Each Schuko outlet in a power strip needs an insulating part that holds its two live contacts and closes the stack behind the shutter tray. Datum: outlet centre, tray's rear face; depths run backward, x along the strip.

- Pins: 4.8 mm, at (6.72, −6.72) and (−6.72, 6.72), tips 7.8 deep.
- Contact for the first pin: x −4.9 to 9.3, 8.8 mm wide about the pin's line, 6.5 deep; it spreads slightly. A 5 × 0.6 tag leaves backward at x −4.6. The second is turned 180°.
- Bus wires: front at 8.5 deep.
- Tray: 1 mm thick, 2.5 mm holes at (16, 13) and (−16, −13).
- Well arms: 1.7 × 5 at (16.35, −8.5) and (−16.35, 8.5), with 0.6 mm barbs on their outer sides (away from the centre along x), facing forward at 1.65 deep.
- Earth tag: 0.6 × 5 at (16.5, 0).
- Plug friction: up to 54 N, either way.
- Flame-retardant, 230 V; 100,000 a year.

The part is a 1.5 mm plate of PC V0, 38 × 32.6 mm, with two pockets behind it. Each pocket is 15.4 × 9.4 mm and 6.6 mm deep, so the contact can spread and the tray shuts it in. Between the poles lie two 1.5 mm walls and a 1 mm gap.

The pocket floors are 1.2 mm thick and end at 7.8 mm, in front of the bus wires. The pin tips reach exactly that far, so each floor has a 5.1 mm hole for them. A slot of 1.1 × 5.3 mm lets the tag out.

Two pegs locate the tray. The well's arms pass through slots and hook behind the plate with 0.15 mm of play. When a plug is pushed in, each barb takes at most 27 N; when it is pulled, the contacts bear on the tray instead.

Everything opens to the front or back, so a straight-pull mould is enough.

The part in FreeCAD (millimetres):

```python
"""Schuko carrier. Holds a contact in each of two pockets, and the tray against the well

z points forward from the outlet's face at z = 0; the brief's datum, the tray's rear face, lies at z = -28.7 (CARRIER_TOP).
"""

import math

import FreeCAD as App
import Part
from FreeCAD import Vector

DRAFT = 0.5
SHELL = 1.5  # wall of the mouldings
PLAY = 0.15
BARB = 0.6  # of the snaps inside the outlets
PINS = 19
PIN_HOLE = 5.5
PIN_XY = PINS / 2 / math.sqrt(2)
SCHUKO_PINS = [(PIN_XY, -PIN_XY), (-PIN_XY, PIN_XY)]
ARM_X = (15.5, 17.2)
ARM_Y = (-11, -6)
SHUTTER_BACK = -26.4
ROCK = 1.2
RAIL_TOP = SHUTTER_BACK - 0.1
TRAY_FLOOR = RAIL_TOP - ROCK
CARRIER_X, CARRIER_Y, CARRIER_TOP, POCKET_FLOOR, CARRIER_BACK = 19, 16.3, TRAY_FLOOR - 1, -35.3, -36.5
PEG_D, PEGS = 2.4, [(16, 13), (-16, -13)]  # of the carrier, in the tray
LEAF = 0.6
LOOP_W = 5
STRAP_W = 5
LEAF_R = 2 * LEAF
CLIP_BASE = (5.3, -11)
CLIP_SET = 0.3
CLIP_X = PIN_XY - CLIP_SET
POCKET = (CLIP_X + CLIP_BASE[1] - LEAF / 2 - 0.25, PIN_XY + 3.6), (-PIN_XY - 4.7, -PIN_XY + 4.7)
TAG_X = 15


def span(half, middle=0):
    return middle - half, middle + half


def outline(x, y, z, r=0):
    """A rectangle over these ranges at height z, its corners rounded by r."""
    if not r:
        corners = [(x[0], y[0]), (x[1], y[0]), (x[1], y[1]), (x[0], y[1]), (x[0], y[0])]
        return Part.makePolygon([Vector(a, b, z) for a, b in corners])
    centres = [(x[1] - r, y[1] - r), (x[0] + r, y[1] - r), (x[0] + r, y[0] + r), (x[1] - r, y[0] + r)]
    arcs = [
        Part.makeCircle(r, Vector(a, b, z), Vector(0, 0, 1), 90 * i, 90 * i + 90)
        for i, (a, b) in enumerate(centres)
    ]
    edges = []
    for i, arc in enumerate(arcs):
        following = arcs[(i + 1) % 4]
        edges += [arc, Part.makeLine(arc.Vertexes[-1].Point, following.Vertexes[0].Point)]
    return Part.Wire(edges)


def block(x, y, z, r=0, draft=DRAFT):
    """A block over these ranges, which narrows by its draft from the first z to the second."""
    inset = abs(z[1] - z[0]) * math.tan(math.radians(draft))
    start = outline(x, y, z[0], r)
    end = outline((x[0] + inset, x[1] - inset), (y[0] + inset, y[1] - inset), z[1], r - inset if r else 0)
    return Part.makeLoft([start, end], True, True)


def walled(room):
    return [(a - SHELL, b + SHELL) for a, b in room]


def pair(part):
    """The part, and the same half a turn round the outlet."""
    return part.fuse(part.rotated(Vector(0, 0, 0), Vector(0, 0, 1), 180))


def outlet_plate(z, barb=0):
    """The plate of tray and carrier, with slots for the earth tag and the well's arms; the tray's pass their barbs."""
    arm_slot = block((ARM_X[0] - BARB - 0.1, ARM_X[1] + barb + 0.05), (ARM_Y[0] - 0.05, ARM_Y[1] + 0.05), z, draft=0)
    tag_slot = block(span(0.6, TAG_X + LEAF_R + LEAF / 2), span(STRAP_W / 2 + 0.3), z, draft=0)
    return block(span(CARRIER_X), span(CARRIER_Y), z, r=2, draft=0).cut(pair(arm_slot)).cut(tag_slot)


peg_h = TRAY_FLOOR - CARRIER_TOP
pegs = [
    Part.makeCone(PEG_D / 2, PEG_D / 2 - peg_h * math.tan(math.radians(2)), peg_h, Vector(x, y, CARRIER_TOP))
    for x, y in PEGS
]
walls = block(*walled(POCKET), (CARRIER_TOP, CARRIER_BACK), r=SHELL)
pocket = block(*POCKET, (CARRIER_TOP, POCKET_FLOOR))
tag_hole = block(
    (POCKET[0][0] + 0.1, POCKET[0][0] + 1.2),
    span(LOOP_W / 2 + PLAY, -PIN_XY),
    (POCKET_FLOOR, CARRIER_BACK),
    draft=0,
)  # for the tag

carrier = (
    outlet_plate((CARRIER_TOP - SHELL, CARRIER_TOP))
    .multiFuse(pegs)
    .fuse(pair(walls))
    .cut(pair(pocket))
    .cut(pair(tag_hole))
)
pin_holes = [
    Part.makeCylinder(PIN_HOLE / 2 - 0.2, POCKET_FLOOR - CARRIER_BACK, Vector(x, y, CARRIER_BACK))
    for x, y in SCHUKO_PINS
]  # for the pins' tips

result = carrier.cut(pin_holes).removeSplitter()
Part.show(result)
```
